Six of these link a clutch's armature to its pulley: they pass on the torque, let the armature move along the axis and lift it off again.

- Pulley end: a 6 mm rivet at radius 26. Armature end: a 6 mm rivet at radius 68.5, 60° ahead in the direction of drive. Heads are 8.5 mm across.
- With the clutch released, the pulley's face lies 1.76 mm above the armature's back. The armature then moves 0.38 mm away, and up to 0.7 mm more as the faces wear.
- The six share 142 N m.
- Released, they lift the armature with 20 N at most together, because the brake shoes stand on one side only and a stronger lift would tilt it even when cold.
- 10,000 engagements, hot, damp and dusty.
- 120,000 a year.

The two rivets are 59.9 mm apart, and the line between them passes the axis at 25.75 mm. So 142 N m puts 920 N of tension into each strap. A flat strip carries that and still bends easily.

I use hard stainless 301, 0.76 mm thick and 11 mm wide, which doesn't rust through. Beside the 6.2 mm hole 3.65 mm² is left, at 252 MPa. The free length between the pads is 48.9 mm, so 12EI/L³ gives 7.8 N/mm, or 47 for six. Bending adds 181 MPa per millimetre, about 240 MPa with the faces fully worn; the hard strip bears both.

Two slight bends set the strip to a drop of 0.75 mm. Riveted in, it drops by 1 mm, so 0.25 mm of preload lifts with 12 N. Held within 0.1 mm, the set keeps the lift below 17 N. The straps are pierced and blanked with round ends, set, tumbled to take off burrs where cracks would start, and blackened.

The part in CadQuery (millimetres):

```python
"""Leaf spring."""

from math import cos, hypot, radians, sin
import cadquery as cq

SPRINGS = 6
INNER_RIVET_R = 26
OUTER_RIVET_R = 68.5
SPRING_T, SPRING_W, SPRING_PAD, SPRING_DROP = 0.76, 11, 5.5, 1  # the drop from pulley to armature is the brake's travel for wear
SPRING_HOLE = 6.2
SPRING_PITCH = 360 / SPRINGS  # each armature rivet leads its pulley rivet by one pitch
LEG_X, LEG_Y = OUTER_RIVET_R * cos(radians(SPRING_PITCH)) - INNER_RIVET_R, OUTER_RIVET_R * sin(radians(SPRING_PITCH))
LEG_L = hypot(LEG_X, LEG_Y)
SPRING_EYES = [(0, 0), (LEG_L, 0)]


def outline():
    """A strap with round ends; the pulley rivet is at the origin."""
    return (
        cq.Workplane("XY")
        .center(LEG_L / 2, 0)
        .rect(LEG_L + SPRING_W, SPRING_W)
        .extrude(SPRING_W, both=True)
        .edges("|Z")
        .fillet(SPRING_W / 2 - 0.1)
        .faces(">Z")
        .workplane(origin=(0, 0, 0))
        .pushPoints(SPRING_EYES)
        .hole(SPRING_HOLE)
    )


# Six tangential straps, in tension when the engine turns anticlockwise as seen from the pulley;
# together they have 47 N/mm, and they swing as the armature grows with heat
# Two slight bends set it to its drop less the preload, within 0.1; it is drawn as riveted
side = [(-SPRING_W, 0), (SPRING_PAD, 0), (LEG_L - SPRING_PAD, -SPRING_DROP), (LEG_L + SPRING_W, -SPRING_DROP)]
spring = (
    cq.Workplane("XZ")
    .polyline(side + [(along, z + SPRING_T) for along, z in side[::-1]])
    .close()
    .extrude(SPRING_W, both=True)
    .intersect(outline())
)

result = spring
```
